Design the bottom plate of a welded pedestal that stands on a turntable and carries a boom column. All positions are from the slewing axis.

- The turntable below is 870 mm across. Twelve M16 bolts on an 820 circle, the first at 0°, join the two.
- Twenty M16 socket screws on a 612 circle, the first at 0°, already hold the turntable to its bearing. Their heads, 24 across and 16 high, stand on its face.
- Twenty more M16 socket screws, at radius 238, hold the bearing's inner ring to the base and stand still. A key must reach them from above at 180° on the turntable, one at a time as it slews.
- A locking pin with a 34 mm collar sits on the turntable at radius 348, 180°. Two M16 brake screws pass at the same radius, at 140° and 220°.
- The pedestal's side walls, 10 thick, are welded on top, 320 over their outsides and 660 long. Five cables come down the axis.
- Tilting moment 12 kN m. Ten are needed yearly.

This plate is mostly a matter of what must pass through it. A 15 mm disc of S235, laser cut to 870 mm, matches the turntable, and every hole comes in the same cut.

The bearing's screws should clamp the turntable directly, not through a welded plate that may have pulled out of flat. So the foot has twenty 26 mm holes that drop over their 24 mm heads and let it lie on the turntable. They also let a key in later. A further 26 mm hole gives the way to the inner ring's screws, one at a time.

The locking pin's collar gets 36 mm and the brake screws 22 mm, so neither touches the foot and both act on the turntable alone.

The twelve bolts have 17.5 mm clearance holes. The worst sees 4 × 12 000 / (12 × 0.82), about 4.9 kN, which is little for M16. The cables have a 260 mm opening.

The part in build123d (millimetres):

```python
"""Pedestal foot."""

import math
from build123d import *

Z = Vector(0, 0, 1)
LOW = (Align.CENTER, Align.CENTER, Align.MIN)
CUT = Mode.SUBTRACT
CLEAR = {3: 3.4, 4: 4.5, 5: 5.5, 6: 6.6, 8: 9, 10: 11, 12: 13.5, 16: 17.5, 20: 22}  # ISO 273, medium


def polar(radius, angles, z=0):
    return [(radius * math.cos(math.radians(a)), radius * math.sin(math.radians(a)), z) for a in angles]


def circle_of(diameter, count, first=0):
    return polar(diameter / 2, [first + 360 * k / count for k in range(count)])


FLANGE_D, FLANGE_BOLTS = 870, circle_of(820, 12)
FOOT_T = 15
RING_INNER_CIRCLE, RING_OUTER_CIRCLE, KEY_WAY_D = 476, 612, 26
RING_OUTER_BOLTS = circle_of(RING_OUTER_CIRCLE, 20)
RING_KEY_WAY = [(-RING_INNER_CIRCLE / 2, 0, 0)]  # slewing brings it over each of the inner ring's screws in turn
CENTRE_HOLE = 280
LOCK_R = 348
PIN_ANGLE = 180
BRAKE_ANGLES = (140, 220)


def aim(point, way):
    """A place at the point whose z runs along way."""
    return Location(Plane(point, z_dir=way))


def boss(points, way, d, length, mode=Mode.ADD):
    with Locations(*[aim(p, way) for p in points]):
        Cylinder(d / 2, length, align=LOW, mode=mode)


def disc(d, z0, z1, mode=Mode.ADD):
    boss([(0, 0, z0)], Z, d, z1 - z0, mode)


def drill(points, way, d, depth):
    boss(points, way, d, depth, CUT)


with BuildPart() as part:
    disc(FLANGE_D, 0, FOOT_T)
    disc(CENTRE_HOLE - 20, 0, FOOT_T, CUT)
    drill(FLANGE_BOLTS, Z, CLEAR[16], FOOT_T)
    drill(RING_OUTER_BOLTS + RING_KEY_WAY, Z, KEY_WAY_D, FOOT_T)
    drill(polar(LOCK_R, BRAKE_ANGLES), Z, 22, FOOT_T)
    drill(polar(LOCK_R, [PIN_ANGLE]), Z, 36, FOOT_T)

result = part.part
```
